- One lug joins two screw actuators to a robot's lower arm: the one that lifts the arm, and the one that bends the elbow.
- Datum: shoulder pivot; y along the arm, z toward its back.
- Lift actuator: 12 mm pin at y 240, z 7. Pushes with 4 kN, between 46° and 128° from +y.
- Elbow actuator: 12 mm pin at y 385, z 18. Its 6 kN thrust presses back toward the shoulder, 12 to 19° off the arm's line.
- Both end in forks with a 12.8 mm slot, whose floor is 28 mm from the pin.
- Carrier: the underside of a cross plate at z 56, y 266 to 376.
- Slow swinging, outdoors, mud.
- 50 a year.

Both forks straddle a flat plate, so a single flat lug can serve the two pins and, with the arm raised, pass part of their forces directly from one to the other. 12 mm 6061-T6 plate fits the slots with 0.8 mm of play.

Each eye has a 13 mm radius round a reamed 14 mm hole, into which a PTFE-lined dry bush 12 × 14 × 12 is pressed. The 6 kN thrust presses the pin on its bush with 6,000 / (12 × 12) = 42 MPa. Bare plate would bear that at rest, but a steel pin that swings in bare aluminium, with mud about, would gall and wear the hole oval. The bush bears it in slow swinging too, without grease; 6 mm of wall remain round it.

The top edge meets the cross plate over 104 mm. Three M6 threads, 15 mm deep, pull it up. The elbow's thrust runs mostly along that joint, up to 5.9 kN of it. With the arm low, the lift actuator pushes the same way and adds 4 × cos 52° = 2.5 kN. Together these 8.4 kN would let screws slip in their clearance holes. Two heavy 6 mm spring pins between them take the load instead, 4.2 kN each, where one bears 13 kN in single shear.

The underside is scooped out between the eyes to save weight. At the scoop's middle 44 mm of depth remain. Tumbling and paint finish it.

CAD program (build123d, mm):

```python
"""Actuator lug. One eye for a lift actuator's rod, one for an elbow actuator's foot."""

import math
from build123d import *

X, Y, Z = Vector(1, 0, 0), Vector(0, 1, 0), Vector(0, 0, 1)
CUT = Mode.SUBTRACT


def polar(r, degrees):
    return r * math.cos(math.radians(degrees)), r * math.sin(math.radians(degrees))


PITCH = {3: 0.5, 4: 0.7, 5: 0.8, 6: 1, 8: 1.25, 10: 1.5, 12: 1.75, 16: 2}
ARM_BACK = 68
PLATE_T = 12
CROSS_Y = 321
CROSS_Z = ARM_BACK - PLATE_T
LUG_SCREWS = (-36, 0, 36)
LUG_PINS = (-18, 18)
EYE_D = 14  # for pressed-in dry bushes 12 x 14 x 12
EYE_R = 13
LIFT_EYE = (240, 7)
ELBOW_FOOT = (385, 18)


def work_plane(axis, at):
    """Square to x it shows (y, z), to y (x, z), to z (x, y)."""
    return {"x": Plane.YZ.offset(at), "y": Plane.XZ.offset(-at), "z": Plane.XY.offset(at)}[axis]


def raise_outline(axis, a, b, corners, mode):
    """Extrudes from a to b an outline of corners, each one point or the three points of an arc."""
    with BuildSketch(work_plane(axis, min(a, b))) as sketch:
        with BuildLine():
            for here, after in zip(corners, corners[1:] + corners[:1]):
                if len(here) == 3:
                    ThreePointArc(*here)
                if (here[-1] - after[0]).length > 1e-6:
                    Line(here[-1], after[0])
        make_face()
    extrude(sketch.sketch, amount=abs(b - a), dir={"x": X, "y": Y, "z": Z}[axis], mode=mode)


def lobed(axis, a, b, circles, mode=Mode.ADD):
    """The outline of a band led anticlockwise round circles (u, v, r); a negative r is a hollow."""
    normals = []
    for (u, v, r), (u2, v2, r2) in zip(circles, circles[1:] + circles[:1]):
        normals.append(math.degrees(math.atan2(v2 - v, u2 - u) - math.acos((r - r2) / math.hypot(u2 - u, v2 - v))))
    corners = []
    for k, (u, v, r) in enumerate(circles):
        turn = (normals[k] - normals[k - 1]) % 360 - 360 * (r < 0)
        corners.append([Vector(u, v) + Vector(*polar(r, normals[k - 1] + turn * f)) for f in ((0, 0.5, 1) if r else (0,))])
    raise_outline(axis, a, b, corners, mode)


def bosses(axis, a, b, d, points=((0, 0),), mode=Mode.ADD):
    plane = work_plane(axis, (a + b) / 2)
    with Locations(*[plane.location * Pos(p[0], p[1]) for p in points]):
        Cylinder(d / 2, abs(b - a), mode=mode)


def holes(axis, a, b, d, points=((0, 0),)):
    bosses(axis, a, b, d, points, CUT)


def mouths(axis, face, toward, points):
    """Places on a face, with z pointing into the metal."""
    flip = (toward < face) != (axis == "y")
    return [work_plane(axis, face).location * Pos(p[0], p[1]) * Rot(180 * flip, 0, 0) for p in points]


def tapped(axis, face, floor, d, points=((0, 0),)):
    """Blind threads from face to floor; the tap drill goes three pitches deeper and leaves its point."""
    depth, core, low = abs(floor - face), (d - PITCH[d]) / 2, (Align.CENTER, Align.CENTER, Align.MIN)
    with Locations(*mouths(axis, face, floor, points)):
        Cylinder(d / 2, depth, align=low, mode=CUT)
        Cylinder(core, depth + 3 * PITCH[d], align=low, mode=CUT)
        with Locations((0, 0, depth + 3 * PITCH[d])):
            Cone(core, 0, 0.6 * core, align=low, mode=CUT)


with BuildPart() as lug:
    lobed("x", -PLATE_T / 2, PLATE_T / 2, [(*LIFT_EYE, EYE_R), (300, -28, -40), (*ELBOW_FOOT, EYE_R), (CROSS_Y + 50, CROSS_Z, 0), (CROSS_Y - 54, CROSS_Z, 0)])
    holes("x", -PLATE_T, PLATE_T, EYE_D, [LIFT_EYE, ELBOW_FOOT])
    tapped("z", CROSS_Z, CROSS_Z - 15, 6, [(0, CROSS_Y + y) for y in LUG_SCREWS])
    holes("z", CROSS_Z, CROSS_Z - 15, 6, [(0, CROSS_Y + y) for y in LUG_PINS])

result = lug.part
```
